This part holds a turning tool on the radial slide of a rotating head. Datum: y 0 is the plane through the spindle's axis where the tool's cutting face must lie, r runs outwards along the slide, and height is measured from the slide's face.

The tool has a 20 × 20 mm shank along r, which occupies y −20 to 0 and heights 6 to 26. Its tip is at r 70, height 44, on a cranked head that rises from the shank at r 58, and the tool must also be adjustable inwards by 30 mm. The slide has M6 threads at y −27 and 7, r −15 and 21, and 8 mm dowels standing 7 mm proud at y −27 and 7, r 3. Fixed strips begin at y ±35.5. At the ends of the slide's travel, fixed chip hoods reach in to r ±30, at heights 0.5 to 2.

The tip sees 1.5 kN towards −y, 3 kN towards the slide and 2 kN along r. The post must stay at least 8 mm behind the tip. Wet chips; 12 a year.

The 3 kN push at the tip tries to lever the shank's tail out of the post. An open slot with clamping screws would leave only the screws to resist that, so the shank sits in a window closed all round. The post is 48 × 50 × 34 mm, milled from quenched and tempered 42CrMo4; the window is drilled and broached. It ends 10 mm behind the tip.

The window is 20.5 × 20.2 mm. Two M8 screws from the side press the shank against the wall at y −20, which puts the cutting face on y 0. That wall is 14 mm thick and takes the cutting force directly. Two more M8 screws through the 7.8 mm bridge press the shank onto its seat. With all four loose, the tool slides inwards.

The dowels carry the load in the slide's plane: 1.5 × 67 / 34 + 2 × 27 / 34 = 4.5 kN on the worse one; with its half of the 1.5 kN across that, 92 MPa. The M6 heads are sunk 11 mm.

The part in build123d (millimetres):

```python
"""Tool post. x is the brief's y, y is its r, and z is minus its height: the slide's face is z = 0, and the post reaches down to z = -34."""

from build123d import *

POST_BLOCK, TOOL, TOOL_SEAT = (-34, 14, -22, 28, 34), 20, 6  # tool post: y from and to, r from and to, height; 20 x 20 shank
TOOL_WINDOW = (TOOL + 0.5, TOOL + 0.2)  # closed all round, so that the feed force can't tilt the shank out
POST_BLOCK_HOLES, TOOL_SCREWS, BRIDGE_SCREWS = [(y, r) for y in (-27, 7) for r in (-15, 21)], (-4, 10), [(-TOOL / 2, r) for r in (-12, 18)]
POST_DOWELS = [(y, 3) for y in (-27, 7)]
CLEAR = {3: 3.4, 4: 4.5, 5: 5.5, 6: 6.6, 8: 9, 10: 11, 12: 13.5}
SINK = {5: 10, 6: 11, 8: 15, 10: 18, 12: 20}
UP = (0, 0, 1)
DOWN = (0, 0, -1)
LEFT = (-1, 0, 0)
ON_BASE = (Align.CENTER, Align.CENTER, Align.MIN)
CUT = Mode.SUBTRACT


def facing(point, way):
    """A place at the point, whose z points the given way."""
    return Location(Plane(origin=tuple(point), z_dir=tuple(way)))


def block(x0, x1, y0, y1, z0, z1, mode=Mode.ADD):
    with Locations(((x0 + x1) / 2, (y0 + y1) / 2, (z0 + z1) / 2)):
        Box(abs(x1 - x0), abs(y1 - y0), abs(z1 - z0), mode=mode)


def boss(spots, way, d, length, mode=Mode.ADD):
    with Locations(*[facing(s, way) for s in spots]):
        Cylinder(d / 2, length, align=ON_BASE, mode=mode)


def drill(spots, way, d, depth):
    boss(spots, way, d, depth, CUT)


def clearance(spots, way, m, depth, sink=0):
    """Holes for screws of size m, counterbored to the depth sink."""
    drill(spots, way, CLEAR[m], depth)
    if sink:
        drill(spots, way, SINK[m], sink)


def level(spots, z):
    return [(x, y, z) for x, y in spots]


y0, y1, r0, r1, height = POST_BLOCK
with BuildPart() as part:
    block(y0, y1, r0, r1, -height, 0)
    block(-TOOL, TOOL_WINDOW[0] - TOOL, r0, r1, -TOOL_SEAT, -TOOL_SEAT - TOOL_WINDOW[1], CUT)
    clearance(level(POST_BLOCK_HOLES, -height), UP, 6, height, sink=11)
    drill([(y1, r, -TOOL_SEAT - TOOL / 2) for r in TOOL_SCREWS], LEFT, 8, y1)
    drill(level(BRIDGE_SCREWS, -height), UP, 8, height - TOOL_SEAT - TOOL)
    drill(level(POST_DOWELS, 0), DOWN, 8, 7.5)

result = part.part
```
